A servo with a planetary gearhead steers the drive wheel of a small automatic truck. It needs a platform above the truck's deck. The datum is the vertical steering axis; "out" means toward the servo.

- The gearhead's axis is 140 mm out and must hold that distance, since its pinion meshes with a ring gear. It has a 50 mm pilot, 3 mm high, and four M6 threads on a 70 mm circle.
- Four posts stand on the deck at 140 and 198 mm out, 60 mm to either side. Their shoulders are 52 mm above the deck. Each has a 14 mm spigot, 4.5 mm high, and an M8 screw through it.
- The traction motor turns about the datum. Its screw heads sweep a radius of 91.5 mm, up to 5 mm above the shoulders.
- An M8 proximity switch points down, 97 mm out and 35 mm toward the mast.
- The teeth push with 3.6 kN along and 1.3 kN apart, 27 mm below the shoulders.
- 300 a year.

The gears' distance depends on where the gearhead's pilot sits relative to the posts. So the outline is laser-cut from 10 mm S235, and then the 50 mm bore and the four 14 mm post seats are milled in one set-up. The seats are 5 mm deep, so the posts' shoulders carry the plate and the spigots only locate it.

The plate is 148 mm wide and ends 212 mm out, 14 mm past the last posts. Its inner edge is cut to a radius of 95 mm, which clears the turning screw heads by 3.5. That still leaves 20 mm of steel between this edge and the pilot's bore. The switch screws into a tapped hole near the edge, with 4 mm of wall. Zinc plating protects the plate without filling the milled seats as paint would.

The model, in build123d:

```python
"""Steering mount."""

import math
from build123d import *

def sin(a):
    return math.sin(math.radians(a))


def cos(a):
    return math.cos(math.radians(a))


def ring_of(count, pcd, first=0):
    return [(pcd / 2 * cos(first + 360 * k / count), pcd / 2 * sin(first + 360 * k / count)) for k in range(count)]


def moved(points, at):
    return [(x + at[0], y + at[1]) for x, y in points]


SIDES = (1, -1)  # left, right
CLEAR = {3: 3.4, 4: 4.5, 5: 5.5, 6: 6.6, 8: 9, 10: 11, 12: 13}  # clearance holes
MODULE = 2.5
RING_TEETH = 90
PINION_TEETH = 22
MESH = MODULE * (RING_TEETH + PINION_TEETH) / 2
ANGLE_SWITCH = (103 * cos(110), 103 * sin(110))
MOUNT_T = 10
POST_X = 60
POST_YS = (140, 198)
POST_SEAT = (14, 5)
GEARHEAD_PILOT = 50
STEER_POSTS = [(i * POST_X, -y) for y in POST_YS for i in SIDES]
GEARHEAD_BOLTS = ring_of(4, 70, 45)


def holes(points, d):
    with Locations(*points):
        Circle(d / 2, mode=Mode.SUBTRACT)


def patch(x0, x1, y0, y1, r=0, mode=Mode.ADD):
    with Locations(((x0 + x1) / 2, (y0 + y1) / 2)):
        RectangleRounded(abs(x1 - x0), abs(y1 - y0), r, mode=mode) if r else Rectangle(abs(x1 - x0), abs(y1 - y0), mode=mode)


def boss(places, d, height, mode=Mode.ADD):
    with Locations(*places):
        Cylinder(d / 2, height, align=(Align.CENTER, Align.CENTER, Align.MIN), mode=mode)


posts = STEER_POSTS
s = -1
far = POST_YS[1] + 14
pilot = GEARHEAD_PILOT
bolts = GEARHEAD_BOLTS
bolt_d = 6

with BuildPart() as p:
    with BuildSketch():
        patch(-POST_X - 14, POST_X + 14, s * 80, s * far, 8)
        holes([(0, 0)], 190)
        holes([(0, s * MESH)], pilot)
        holes(moved(bolts, (0, s * MESH)), CLEAR[bolt_d])
        holes(posts, CLEAR[8])
        holes([(ANGLE_SWITCH[0], s * ANGLE_SWITCH[1])], 8)
    extrude(amount=MOUNT_T)
    boss(posts, *POST_SEAT, Mode.SUBTRACT)

result = p.part
```
